The propeller blades of a spraying drone fold by hand for transport and must turn stiffly, without rattle or grease. Each blade's root, 10 mm thick and 30 mm wide, sits between two hub plates 13 mm apart and turns on an 11 mm steel sleeve. A disc spring, 1 mm high as fitted, presses the stack with 320 N, and one of these parts lies on each face of the blade. In flight the blade's lift adds up to 123 N on one side. The hub's solid centre comes within 17 mm of the pivot's axis. Rain, dust and farm chemicals reach it. 640,000 a year.

Thickness follows from the stack: 13 - 10 - 1 leaves 2 mm, so each of the two washers is 1 mm thick.

Acetal slides dry on plastic and on painted metal, and it hardly swells in water, which would upset so tight a stack. At 640,000 a year it is moulded, as a plain flat ring.

The bore is 11.3 mm, free on the sleeve. Outside it measures 29 mm, nearly the full width of the blade's root and 2.5 mm clear of the hub's centre. That gives 560 mm² of face, so spring and lift together press with (320 + 123) / 560 = 0.8 MPa on average, and more if the blade's root is cored out. The blade's bending loads one edge harder, and wear there is to be tested.

With friction of about 0.2 on two faces at 10 mm mean radius, a blade needs roughly 2 × 0.2 × 320 × 0.010 = 1.3 N·m to turn: easy by hand, but not loose.

The model, in CadQuery:

```python
"""Blade washer."""

import cadquery as cq

WASHER_T = 1
PIVOT_D = 11

result = (
    cq.Workplane("XY")
    .circle(29 / 2)
    .circle((PIVOT_D + 0.3) / 2)
    .extrude(WASHER_T)
)
```
